A safety laser scanner has to look out level, or at a few metres it sees floor instead of people. Design the piece between the scanner and its stand, so that it can be levelled. There is one at each end of the carrier, 400 a year.

Datum is the scanner's vertical axis, x toward the middle of the vehicle. The scanner weighs 0.25 kg, has a 60 mm square base, and M4 threads 8 mm deep at y = ±18. Two cable sockets stick out of its x side at y = ±14, to x = 40.

The stand's shelf runs from x = -33 to 49 and y = -46 to 46. It has M4 nuts at (-14, -37), (-14, 37) and (39, 0). A rubber pad 12 mm across sits over each nut and is squeezed to about 8 mm. Shaking may reach 3 g, or 7 N. Indoors, dusty.

Three supports always define a plane, so a flat plate on the three pads can be levelled by its screws alone. Tightening one squeezes its pad; the rubber pushes back and takes up the play.

I laser-cut it from 3 mm S235, tumble it and zinc plate it. It is 80 x 92 mm, 1 mm inside the shelf at each end, with 6 mm corners.

The front pair of screws and the single rear one are 53 mm apart. A quarter turn of M4 moves 0.175 mm, which tilts the beam by about 17 mm at 5 m, fine enough to set by hand. Those three holes are 5 mm, so the plate can tilt without binding on its screws.

The scanner is fixed from below through two 4.5 mm holes. Their button heads are about 2 mm high and stay clear of the stand in the 8 mm gap. An M4 x 8 screw has 5 mm in the thread, ample for 7 N.

The part in build123d (millimetres):

```python
"""Scanner plate. It floats on three rubber pads; three screws level the scan plane."""

from build123d import *

CLEAR = {3: 3.4, 4: 4.5, 5: 5.5, 6: 6.6, 8: 9}  # clearance holes to ISO 273
STAND_T = 3
STAND_SHELF = (82, 92)
LEVEL_SCREWS = [(-14, -37), (-14, 37), (39, 0)]
SCANNER_SCREWS = 36

with BuildPart() as plate:
    with BuildSketch():
        with Locations((8, 0)):
            RectangleRounded(STAND_SHELF[0] - 2, STAND_SHELF[1], 6)
    extrude(amount=-STAND_T)
    with Locations(*LEVEL_SCREWS):
        Hole(CLEAR[4] / 2 + 0.25)
    with GridLocations(0, SCANNER_SCREWS, 1, 2):
        Hole(CLEAR[4] / 2)

result = plate.part
```
